- Holds the rear of a fan's motor housing to the side frame of a facade robot. 120 a year, half for each side.
- From the fan's axis: the frame's face is 123.2 mm to one side, with clearance holes for two M5 screws, 8 mm above the axis and 85 mm below it.
- The housing is a tube 63 mm across with four M4 threads on a 54 mm circle, at top, bottom and both sides.
- A speed controller inside the tube fixes with two M4 screws, 16 mm above and below the axis. Its 13 mm boot points out along the axis, with a 9 mm lead that has its plug already fitted.
- Load: take the fan's whole 47 N of thrust along its axis.
- Outdoors, in spray.

Thrust bends the strut out of its own plane, so thickness counts. I cut it from 9.5 mm 6061 plate as a disc with two legs, each at least 23 mm wide. The moment is 47 x 123 = 5.8 N m, which gives about 8 MPa where the legs meet the frame.

Both feet are tapped M5 in the plate's edge, 12 mm deep. If the screws took the moment alone, prying over half the thickness, each would pull about 600 N, which an M5 carries easily.

The disc is 67 mm across and holds the tube and the controller. The boot passes a 14 mm hole. A 10 mm slot runs from it to the rim, on the side away from the legs, so the lead is laid in sideways and its plug needn't pass a hole.

The edge threads lie on the mid-plane, so the same strut turned over serves the other fan.

CAD program (CadQuery, mm):

```python
"""Strut."""

import cadquery as cq
import math

PLATE = 6.35
THICK = 9.53
SLAB = 19.05
PITCH = {3: 0.5, 4: 0.7, 5: 0.8, 6: 1, 8: 1.25, 10: 1.5, 12: 1.75}
CLEAR = {3: 3.4, 4: 4.5, 5: 5.5, 6: 6.6, 8: 9}
HALF = 147
SIDE_X = HALF + THICK
WAY = 14
POST_X = SIDE_X + SLAB
TRACK_GAP = 61
OUTER_X = SIDE_X + TRACK_GAP
FLANK_X = OUTER_X + PLATE
DRUM_R = 171.5
FAN_X = POST_X + DRUM_R
NACELLE_D = 63
NACELLE_PCD = 54
STRUT_FEET = (8, -85)
ESC_SCREWS = [(0, -16), (0, 16)]
STRUT_SLOT = (10, -45)


def ring(pcd, count, start=0, centre=(0, 0)):
    turns = [math.radians(start + 360 * k / count) for k in range(count)]
    return [(centre[0] + pcd / 2 * math.cos(a), centre[1] + pcd / 2 * math.sin(a)) for a in turns]


def outline(points):
    """A polygon; a third number rounds that corner."""
    corners = [p[:2] for p in points]
    sketch = cq.Sketch().polygon(corners + corners[:1])
    for x, y, r in (p for p in points if len(p) > 2):
        sketch = sketch.vertices(cq.selectors.NearestToPointSelector((x, y, 0))).fillet(r).reset()
    return sketch


def tap(body, plane, points, size, depth):
    """A blind thread, with its core hole three pitches deeper."""
    thread = plane.pushPoints(points).circle(size / 2).extrude(depth)
    core = plane.pushPoints(points).circle(round(size - PITCH[size], 1) / 2).extrude(depth + 3 * PITCH[size])
    return body.cut(thread).cut(core)


def make_strut():
    foot, (high, low) = FLANK_X - FAN_X, STRUT_FEET
    arms = outline([(0, high + 12), (foot, high + 12), (foot, high - 12), (-40, high - 12, 4), (foot + 18, low + 14, 6), (foot, low + 14), (foot, low - 12), (foot + 22, low - 12, 10), (8, -20)])
    slot = (
        cq.Workplane("XY")
        .box(NACELLE_D, STRUT_SLOT[0], THICK * 2, centered=(False, True, True))
        .rotate((0, 0, 0), (0, 0, 1), STRUT_SLOT[1])
    )
    body = (
        cq.Workplane("XY")
        .placeSketch(arms)
        .extrude(THICK / 2, both=True)
        .union(cq.Workplane("XY").circle(NACELLE_D / 2 + 2).extrude(THICK / 2, both=True))
        .cut(cq.Workplane("XY").circle(WAY / 2).extrude(THICK, both=True))
        .cut(slot)
    )
    screws = (
        cq.Workplane("XY")
        .pushPoints(ring(NACELLE_PCD, 4) + ESC_SCREWS)
        .circle(CLEAR[4] / 2)
        .extrude(THICK, both=True)
    )
    body = body.cut(screws)
    return tap(body, cq.Workplane("YZ", origin=(foot, 0, 0)), [(z, 0) for z in STRUT_FEET], 5, 12)


result = make_strut()
```
